- Output of a servo: takes the last pinion's torque to the horn. Heights are from the gear's underside.
- Pinion: 11 teeth, module 0.5, 20°, shift +0.35, axis 10 mm away, from 0.1 to 4.0. A Ø12.56 wheel turns above 4.0 there. Ratio 2.64.
- Bearings: 5 x 8 x 2 at 0–2, on a fixed post; 6 x 10 x 2.5 at 6.55–9.05.
- Case hole Ø6 at 9.5–10.75, to be sealed with a 4.5 x 0.8 O-ring; case top at 10.95.
- Horn: 25-tooth, 5.9 mm spline, M3 screw, shaft tip at 15.25.
- Stops: fixed ribs to radius 7.2, tops at −0.3, faces at ±115° from mid-position. Travel ±100°. A gear passes at −2.1.
- A soft insert, 5.44 x 3.84 x 2.4 with round ends, sits from 2.3 and turns a sensor.
- 0.58 N·m at stall, 1.6 when forced; damp air.
- 2,000 a year.

Wheel, stop and shaft are one piece of 42CrMo4, so no joint between them can work loose. It is turned; the lug, insert socket and spline are milled, the wheel is hobbed, and nickel protects the exposed end.

The wheel has 29 teeth and is 3.5 mm wide. At 0.58 N·m they carry 80 N, about 160 MPa at the root; forced to 1.6 N·m they reach 440, about half of yield. The flanks will dent then.

The lower bearing sits inside the wheel in a bore tight by 0.005 mm. A Ø7 shoulder meets the upper one. The lug spans 30°, which with faces at ±115° gives ±100°. It hangs 1.6 mm down and overlaps the ribs by 1.3 mm.

The O-ring groove is Ø4.7 x 1.1. With the M3 thread inside it, this is the weakest section in torsion: 0.85 mm of wall, at about 34 MPa of shear in a stall. The spline starts just below the case top, so the horn can seat fully.

The part in CadQuery (millimetres):

```python
"""Output gear."""

from math import acos, cos, degrees, pi, radians, sin, tan
import cadquery as cq

UPPER_SEAM_Z = 23.3
SEAM_GAP = 0.5
STEP_H = 0.6
COVER_Z = UPPER_SEAM_Z + SEAM_GAP
DECK_Z = COVER_Z + STEP_H
BLEND = 0.2
LEAD_IN = 0.3


class Gear:
    """Involute spur teeth, 20 degrees; backlash is what each tooth is thinned by."""

    def __init__(self, module, teeth, shift, backlash):
        self.module = module
        self.teeth = teeth
        self.shift = shift
        self.backlash = backlash

    @property
    def pitch_d(self):
        return self.module * self.teeth

    @property
    def tip_d(self):
        return self.pitch_d + 2 * self.module * (1 + self.shift)

    @property
    def root_d(self):
        return self.pitch_d - 2 * self.module * (1.25 - self.shift)


PRESSURE_ANGLE = 20
OUTPUT_WHEEL = Gear(0.5, 29, -0.35, 0.015)
WHEEL_1_W = 1.2
WHEEL_2_W = 1.4
WHEEL_3_W = 2.2
OUTPUT_W = 3.5
PINION_3_W = 3.9
END_PLAY = 0.05
THRUST_H = 0.3
WHEEL_GAP = 0.4
OUTPUT_GAP = 0.5
WHEEL_1_Z = DECK_Z + END_PLAY + THRUST_H
PINION_1_Z = WHEEL_1_Z + WHEEL_1_W
WHEEL_2_Z = PINION_1_Z + WHEEL_GAP
PINION_3_Z = WHEEL_2_Z + WHEEL_2_W + WHEEL_GAP
WHEEL_3_Z = PINION_3_Z + PINION_3_W
TRAIN_TOP_Z = WHEEL_3_Z + WHEEL_3_W
CEILING_Z = TRAIN_TOP_Z + THRUST_H + END_PLAY
OUTPUT_Z = WHEEL_3_Z - OUTPUT_GAP - OUTPUT_W
STUB_LEAD = 0.15
SPLINE_TEETH, SPLINE_D, SPLINE_ROOT_D, SPLINE_LEAD, SPLINE_L, TIP_Z = 25, 5.9, 5.3, 0.3, 4.5, 43.3
HORN_SCREW_D, HORN_SCREW_PITCH = 3, 0.5
HORN_THREAD_DEPTH, HORN_HOLE_DEPTH, SHOULDER_D = 6.8, 8, 7
GROOVE_D = 4.7
GROOVE_W = 1.1
GROOVE_Z = 37.5
SOCKET_L, SOCKET_W, SOCKET_DEPTH = 5.4, 3.8, 2.4
UPPER_BEARING, LOWER_BEARING = (6, 10, 2.5), (5, 8, 2)  # MR106 and MR85: bore, outside, width
BEARING_PRESS, BEARING_PLAY = 0.005, 0.005  # the lower outer ring is pressed into the wheel; the other three seats slip, so no fitting force passes the balls
LOWER_RELIEF_D = 6.8
BEARING_TOP_Z = CEILING_Z + UPPER_BEARING[2]
LUG_BORE, LUG_D, LUG_H, LUG_ANGLE = 8.6, 12.6, 1.6, 30
DRILL_POINT = 118


def polar(r, angle):
    return r * cos(radians(angle)), r * sin(radians(angle))


def rim(part, z, radius):
    """The circles of a part that lie at one height and have one size."""
    return part.edges().filter(
        lambda e: e.geomType() == "CIRCLE" and abs(e.Center().z - z) < 1e-5 and abs(e.radius() - radius) < 1e-5
    )


def half_tooth(gear, r):
    """Half the angle that a tooth spans at a radius."""
    pressure = radians(PRESSURE_ANGLE)
    roll = acos(min(1, gear.pitch_d / 2 * cos(pressure) / r))
    thick = pi / 2 + 2 * gear.shift * tan(pressure) - gear.backlash / gear.module
    return degrees(thick / gear.teeth + tan(pressure) - pressure - tan(roll) + roll)


def gear_outline(gear):
    """Involute flanks and round roots, with a tooth on +X."""
    root, tip, pitch = gear.root_d / 2, gear.tip_d / 2, 360 / gear.teeth
    foot = max(gear.pitch_d / 2 * cos(radians(PRESSURE_ANGLE)), root + 0.4 * gear.module)
    middle = foot + 0.4 * (tip - foot)
    at_foot, at_middle, at_tip = (half_tooth(gear, r) for r in (foot, middle, tip))
    outline = cq.Workplane("XY").moveTo(*polar(foot, -at_foot))
    for at in (k * pitch for k in range(gear.teeth)):
        outline = (
            outline
            .threePointArc(polar(middle, at - at_middle), polar(tip, at - at_tip))
            .threePointArc(polar(tip, at), polar(tip, at + at_tip))
            .threePointArc(polar(middle, at + at_middle), polar(foot, at + at_foot))
            .threePointArc(polar(root, at + pitch / 2), polar(foot, at + pitch - at_foot))
        )
    return outline.close()


def turned(*corners, angle=360):
    """A half section (radius, height) revolved about Z."""
    return cq.Workplane("XZ").polyline(corners).close().revolve(angle, (0, 0, 0), (0, 1, 0))


def tapped_hole(d, pitch, thread_depth, depth):
    """A blind hole down from z = 0, ending in the drill's point; its mouth is as wide as the thread."""
    drill = (d - pitch) / 2
    point = drill / tan(radians(DRILL_POINT / 2))
    return turned((0, 0), (0, -depth - point), (drill, -depth), (drill, -thread_depth), (d / 2, -thread_depth), (d / 2, 0))


def make_output_gear():
    """Wheel, stop lug and shaft in one, from the wheel's underside."""
    shoulder, journal_top, groove, spline, tip = (z - OUTPUT_Z for z in (CEILING_Z, BEARING_TOP_Z, GROOVE_Z, TIP_Z - SPLINE_L, TIP_Z))
    journal, seat, depth = (UPPER_BEARING[0] - BEARING_PLAY) / 2, (LOWER_BEARING[1] - BEARING_PRESS) / 2, LOWER_BEARING[2]
    shaft, lead = SPLINE_D / 2, SPLINE_LEAD + END_PLAY
    horn_hole = tapped_hole(HORN_SCREW_D, HORN_SCREW_PITCH, HORN_THREAD_DEPTH, HORN_HOLE_DEPTH)

    # Shoulder, journal, the groove for the shaft ring, and the wheel
    gear = turned((0, 0), (SHOULDER_D / 2, 0), (SHOULDER_D / 2, shoulder), (journal, shoulder), (journal, journal_top - BLEND), (shaft, journal_top),
                  (shaft, groove), (GROOVE_D / 2, groove), (GROOVE_D / 2, groove + GROOVE_W), (shaft, groove + GROOVE_W),
                  (shaft, tip - lead), (shaft - lead, tip), (0, tip))
    gear = gear.union(gear_outline(OUTPUT_WHEEL).extrude(OUTPUT_W))
    gear = rim(gear, OUTPUT_W, SHOULDER_D / 2).fillet(BLEND)
    gear = gear.cut(horn_hole.translate((0, 0, tip)))
    gear = rim(gear, tip, HORN_SCREW_D / 2).chamfer(STUB_LEAD)

    # Square vee grooves, milled because the hob has neither their form nor room to run out; they end 0.2 under the case top
    vee = (
        cq.Workplane("XY", origin=(0, 0, spline))
        .polyline([(0, 0), (0.5, -0.5), (0.5, 0.5)]).close()
        .extrude(SPLINE_L)
        .val()
    )
    vees = (
        cq.Workplane("XY")
        .polarArray(SPLINE_ROOT_D / 2, 0, 360, SPLINE_TEETH)
        .eachpoint(lambda loc: vee.moved(loc), useLocalCoordinates=True)
    )
    gear = gear.cut(vees)

    # Stop lug, seat of the lower bearing and key socket
    lug = turned((LUG_BORE / 2, 0), (LUG_BORE / 2, -LUG_H), (LUG_D / 2, -LUG_H), (LUG_D / 2, 0), angle=LUG_ANGLE)
    gear = gear.union(lug.rotate((0, 0, 0), (0, 0, 1), 180 - LUG_ANGLE / 2))
    gear = gear.cut(turned((0, 0), (LUG_BORE / 2, 0), (seat, LEAD_IN), (seat, depth), (LOWER_RELIEF_D / 2, depth),
                           (LOWER_RELIEF_D / 2, depth + LEAD_IN), (0, depth + LEAD_IN)))
    socket = cq.Workplane("XY", origin=(0, 0, depth + LEAD_IN)).slot2D(SOCKET_L, SOCKET_W).extrude(SOCKET_DEPTH)
    return gear.cut(socket)


result = make_output_gear()
```
